Inside a reusable tip box, this piece holds 96 pipette tips upright and lifts out for washing. Sizes in mm; z is measured up from its foot.
- Tips: 8×12 at 9 pitch, each within 0.2. Collars are 4.5 to 6 across and up to 8 high; bodies are under 4.0 and hang 33.5.
- Box floor at z −5; points must clear it by 1.5. Lid at z 40.4.
- Box walls: 85.55×121.55 inside at z 0, with corners of radius 4.8, opening 1.5° upwards. The foot lands on ribs that reach 2.5 in from the walls.
- A bead midway along each long wall, 0.25 proud and 12 long, crest at z 1.34, must hold the piece when the box is inverted, yet release it under 10 N.
- Load: 100 N along any row; sag 0.5 at most.
- Empty places must be easy to see.
- 121 °C steam, 70% ethanol, dilute bleach.
- Quantity: 300,000 a year.

A tip that hangs 33.5 mm needs its seat at least 30.4 mm over the foot, counting 0.4 mm of settling in the funnel. I make the deck 31 mm high, which also leaves 1.4 mm over the tallest collar.

Black medical PP takes the steam and shows up the tips. An injection mould with 96 core pins sets the pitch, and a gate in the middle of the deck evens out shrinkage.

Each hole narrows from 5 to 4 mm at 30° a side, too open to wedge a collar, and runs on in a sleeve that keeps the tip upright. Five cross webs and one long web, 21 mm deep, stiffen the 1.5 mm deck; I expect about 0.3 mm of sag.

The skirt is 84.5 × 120.5 mm, 0.5 mm clear a side. A bump at the foot of each long side fills that gap and clicks under the bead with 0.2 mm of overlap. Chamfered corners mark column 1.

The model, in build123d:

```python
"""Rack."""

from math import radians, tan
from build123d import *

WALL = 1.2
DRAFT = 1.5
RIB_DRAFT = 0.6
CASE_W = 89
BASE_H = 27
RIDGE_H = 0.8
LEDGE_H = 5
FLOOR = RIDGE_H + WALL
LEDGE = FLOOR + LEDGE_H
COLUMNS, ROWS, PITCH = 12, 8, 9  # pitch 9, for multichannel pipettes
MOUTH_D = 5
SEAT_D, FUNNEL = 4, 30  # tip hole, for tips that hang 33.5 or less under a collar up to 8 high; the funnel is too open to wedge one
SEAT_DEPTH = (MOUTH_D - SEAT_D) / 2 / tan(radians(FUNNEL))
RACK_L, RACK_W, RACK_R = 120.5, 84.5, 4.5
SKIRT_H, STEP_H, RACK_H = 16.5, 23, 31
STEP_IN, STEP_EDGE, DECK_EDGE = 2.2, 0.6, 1.2
KEY, KEY_R, DECK_R = 3.5, 2, 3  # corners are chamfered beside column 1 and round beside column 12
DECK_T, SLEEVE_D, SLEEVE_H = 1.5, 5.8, 10
WEB_T, WEB_H, WEBS = 1, 21, 5  # one web runs along the rack, and one across it after every second column
BUMP_L = 6
RAMP = 30
LEDGE_X = CASE_W / 2 - WALL - (BASE_H - LEDGE) * tan(radians(DRAFT))
BUMP = LEDGE_X - RACK_W / 2
BUMP_Z = BUMP / tan(radians(RAMP))
ON_BASE = (Align.CENTER, Align.CENTER, Align.MIN)


def ramp(height, length):
    """One half of the detent: a low roof along y, its crest on the origin and toward +x."""
    run = 2 * height / tan(radians(RAMP))
    with BuildPart() as part:
        with BuildSketch(Plane.XZ):
            Polygon((0, 0), (-2 * height, run), (-2 * height, -run), align=None)
        extrude(amount=length / 2, both=True)
    return part.part


def rack_tier(step, z0, z1, wall=0):
    """The skirt (step 0), the step (1) or the deck (2); with wall, the room inside it."""
    inset = step * STEP_IN + wall
    with BuildPart() as tier:
        with BuildSketch(Plane.XY.offset(z0)) as plan:
            Rectangle(RACK_L - 2 * inset, RACK_W - 2 * inset)
            if step:
                chamfer(plan.vertices().group_by(Axis.X)[0], KEY - wall / 2)
                fillet(plan.vertices().filter_by(lambda v: v.X < 0), KEY_R - wall)
                fillet(plan.vertices().group_by(Axis.X)[-1], DECK_R - wall)
            else:
                fillet(plan.vertices(), RACK_R - wall)
        extrude(amount=z1 - z0, taper=DRAFT)
        if not wall:
            fillet(tier.edges().group_by(Axis.Z)[-1], DECK_EDGE if z1 == RACK_H else STEP_EDGE)
    return tier.part


def rack_room():
    """The hollow underside: a sleeve hangs under each hole, and deep webs between the sleeves carry the deck."""
    ceiling, bore_h = Plane.XY.offset(RACK_H - DECK_T), SLEEVE_H - SEAT_DEPTH
    with BuildPart() as room:
        add([rack_tier(0, 0, SKIRT_H - WALL, WALL), rack_tier(1, SKIRT_H - WALL, STEP_H - WALL, WALL), rack_tier(2, STEP_H - WALL, RACK_H - DECK_T, WALL)])
        with BuildSketch(ceiling):
            Rectangle(RACK_L, WEB_T)
            with GridLocations(2 * PITCH, 0, WEBS, 1):
                Rectangle(WEB_T, RACK_W)
        extrude(amount=-WEB_H, taper=RIB_DRAFT, mode=Mode.SUBTRACT)
        with BuildSketch(ceiling), GridLocations(PITCH, PITCH, COLUMNS, ROWS):
            Circle(SLEEVE_D / 2)
        extrude(amount=DECK_T - SLEEVE_H, taper=RIB_DRAFT, mode=Mode.SUBTRACT)
        with Locations((0, 0, RACK_H - SLEEVE_H)), GridLocations(PITCH, PITCH, COLUMNS, ROWS):
            Cone(SEAT_D / 2 + bore_h * tan(radians(RIB_DRAFT)), SEAT_D / 2, bore_h, align=ON_BASE)  # the sleeves' bores
    return room.part


with BuildPart() as rack:
    add([rack_tier(0, 0, SKIRT_H), rack_tier(1, SKIRT_H, STEP_H), rack_tier(2, STEP_H, RACK_H)])
    with Locations((0, 0, BUMP_Z)), PolarLocations(LEDGE_X, 2, start_angle=90):
        add(ramp(BUMP, BUMP_L))
    split(bisect_by=Plane.XY)  # the bumps end at the skirt's foot
    with Locations((0, 0, RACK_H - SEAT_DEPTH)), GridLocations(PITCH, PITCH, COLUMNS, ROWS):
        Cone(SEAT_D / 2, MOUTH_D / 2, SEAT_DEPTH, align=ON_BASE, mode=Mode.SUBTRACT)
    add(rack_room(), mode=Mode.SUBTRACT)

result = rack.part
```
